450 of these a year fix a robot's lower arms to their elbow shafts. With the shaft's axis as datum and x along the arm, the part holds half of a 20 mm shaft over a length of 40 mm. A cap on the -x side covers the other half; it has four 5.5 mm holes 15.5 mm to either side of the axis and 13.5 mm either way along it. The part sits on the arm's 50 mm stainless tube, whose centre line runs 41 mm below the axis. In one place it swings within a fork, between cheeks 50 mm apart and over a round floor 30 mm from the axis. The arm pulls on the cap with up to 1.8 kN, and everything is wiped with disinfectant.

The part becomes one with a stainless tube, so it is stainless 304 and welded on. It is milled from flat bar, clamp face first, because that face and the half bore are what the finished arm is measured from.

The clamp face stops 0.5 mm short of the shaft's axis. With the same on the cap, 1 mm stays open and the screws squeeze the shaft, not the faces. Four M5 threads, 10 mm deep, take the screws. At 4 N m each gives about 4 kN, 16 kN in all against the arm's 1.8 kN.

The block reaches 26 mm along the arm and 21 mm above the axis. Left square, that corner would swing at 33 mm and strike the fork's floor. A 10 mm chamfer brings it to 28.2 mm, 1.8 mm clear. Below, a 25 mm radius saddle fits the tube and leaves 6 mm of metal under the shaft.

The part in FreeCAD (millimetres):

```python
"""Elbow lug. Its half bore opens toward -x."""

import math

import FreeCAD as App
import Part
from FreeCAD import Vector

SHAFT_D = 20
LOWER_TUBE_D = 50
TUBE_OFFSET = 41
CLAMP_W, CLAMP_L, CLAMP_GAP = 42, 40, 1
CLAMP_SCREW_Y, CLAMP_SCREW_Z = 15.5, 13.5
ELBOW_LUG_L, ELBOW_LUG_CHAMFER = 26, 10
PITCH = {3: 0.5, 4: 0.7, 5: 0.8, 6: 1, 8: 1.25, 10: 1.5}
TAP_DRILL = {3: 2.5, 4: 3.3, 5: 4.2, 6: 5, 8: 6.8, 10: 8.5}
THREAD_DEPTH = {"collar": 14, "clamp": 10, "shaft": 20, "tie": 12, "cover": 8, "earth": 8}


def corners(x, y):
    return [(x, y), (-x, y), (-x, -y), (x, -y)]


CLAMP_HOLES = corners(CLAMP_SCREW_Y, CLAMP_SCREW_Z)


def drill_depth(size, depth):
    return depth + 2.5 * PITCH[size]


def tapped_hole(size, depth):
    """A blind thread down from z = 0, with the rest of its drilled hole."""
    core, end = TAP_DRILL[size], drill_depth(size, depth)
    down = Vector(0, 0, -1)
    thread = Part.makeCylinder(size / 2, depth, Vector(0, 0, 0), down)
    drill = Part.makeCylinder(core / 2, end - depth, Vector(0, 0, -depth), down)
    tip = Part.makeCone(core / 2, 0, 0.3 * core, Vector(0, 0, -end), down)
    return thread.multiFuse([drill, tip]).removeSplitter()


def saddle():
    """The lower tube's section, which the lugs sit on."""
    return Part.makeCylinder(LOWER_TUBE_D / 2, 2 * CLAMP_W, Vector(-CLAMP_W, -TUBE_OFFSET, 0), Vector(1, 0, 0))


face, top = CLAMP_GAP / 2, CLAMP_W / 2
bore_y = math.sqrt((SHAFT_D / 2) ** 2 - face ** 2)
bottom = -CLAMP_L / 2

outline = Part.makePolygon([
    Vector(face, -bore_y, bottom),
    Vector(face, -TUBE_OFFSET, bottom),
    Vector(ELBOW_LUG_L, -TUBE_OFFSET, bottom),
    Vector(ELBOW_LUG_L, top - ELBOW_LUG_CHAMFER, bottom),
    Vector(ELBOW_LUG_L - ELBOW_LUG_CHAMFER, top, bottom),
    Vector(face, top, bottom),
    Vector(face, bore_y, bottom),
])
bore = Part.Arc(Vector(face, bore_y, bottom), Vector(SHAFT_D / 2, 0, bottom), Vector(face, -bore_y, bottom))
profile = Part.Face(Part.Wire(outline.Edges + [bore.toShape()]))

lug = profile.extrude(Vector(0, 0, CLAMP_L))
lug = lug.cut(saddle())
hole = tapped_hole(5, THREAD_DEPTH["clamp"])
for y, z in CLAMP_HOLES:
    place = App.Placement(Vector(face, y, z), App.Rotation(Vector(0, 1, 0), -90))
    lug = lug.cut(hole.transformed(place.toMatrix()))

result = lug.removeSplitter()
Part.show(result)
```
